Cables and air enter the pressurized base of a painting robot through one removable plate. It closes a 120 by 64 mm opening with 5 mm corners, on a machined land 17 mm wide with a 1.5 mm rubber gasket. Six M6 threads are evenly spaced on a line 9 mm outside the opening, the first at the middle of the long lower side.

The plate must hold two M36 sockets that come from inside with their wires on. Each has a 42 mm flange behind, a nut 41 mm across flats in front, and a flat 16.5 mm from its centre that must stop it turning. It also takes five M10x1 air fittings with 14 mm hexagons. Inside pressure reaches 50 mbar; outside there is solvent and overspray. The yearly need is 300.

Solvent wiping would wear paint off round the fittings, so the plate is bare stainless steel 304. It is laser-cut to 154 by 98 mm, which covers the whole land.

The air fittings settle the thickness. At 6.35 mm, an M10x1 thread gets six turns in the plate itself, so no nuts are needed inside. These five threads are drilled and tapped in a jig, 24 mm apart.

The two socket holes are 36.6 mm across, with a flat 16.8 mm from the centre. That leaves 0.3 mm to the socket's own flat, which keeps it from turning while its nut is tightened. The sockets stand 54 mm apart, so the nuts' corners clear each other by more than 6 mm. Their flanges stay 1 mm inside the opening's lower edge.

The air ports lie in a row 33 mm above the sockets' centres, still inside the opening. Six 6.6 mm holes take the cover screws, about 69 mm apart, to press the gasket evenly.

The model, in CadQuery:

```python
"""Entry plate. Seen from outside, x runs to the right and y up, both from the robot's origin: the opening's lower left corner is at (61, 307).
The inner face, on the gasket, is z = 0."""

import math
import cadquery as cq

PLATE = 6.35
CLEARANCE = 6.6  # M6
ENTRY = (44, 290, 198, 388, 22)
SOCKETS, AIR_PORTS = {"power": (94, 329), "signal": (148, 329)}, [(73 + 24 * k, 362) for k in range(5)]
# at even steps round the rim, 8 mm in from its edge
SCREWS = [(121, 298), (188, 304.7), (188, 373.3), (121, 380), (54, 373.3), (54, 304.7)]
SOCKET_D, SOCKET_FLAT = 36, 16.5


def socket_hole():
    """A round hole with a flat at the top, whose corners have a radius of 1 mm."""
    r = SOCKET_D / 2 + 0.3
    x, y, corner = 7.2, SOCKET_FLAT - 0.7, 1
    # the direction in which the round and the corner share a tangent
    a = math.atan2(y, x) - math.acos((r - corner) / math.hypot(x, y))
    c, s = math.cos(a), math.sin(a)
    return (
        cq.Workplane("XY")
        .moveTo(r * c, r * s)
        .lineTo(x + corner * c, y + corner * s)
        .tangentArcPoint((x, y + corner), relative=False)
        .lineTo(-x, y + corner)
        .tangentArcPoint((-x - corner * c, y + corner * s), relative=False)
        .lineTo(-r * c, r * s)
        .threePointArc((0, -r), (r * c, r * s))
        .close()
        .extrude(PLATE)
    )


x0, y0, x1, y1, radius = ENTRY
part = (
    cq.Workplane("XY")
    .center((x0 + x1) / 2, (y0 + y1) / 2)
    .rect(x1 - x0, y1 - y0)
    .extrude(PLATE)
    .edges("|Z")
    .fillet(radius)
)

for x, y in SOCKETS.values():
    part = part.cut(socket_hole().translate((x, y, 0)))

# screw holes
part = part.faces(">Z").workplane(origin=(0, 0, PLATE)).pushPoints(SCREWS).hole(CLEARANCE)
# air ports, M10 x 1
part = part.faces(">Z").workplane(origin=(0, 0, PLATE)).pushPoints(AIR_PORTS).hole(10)

result = part
```
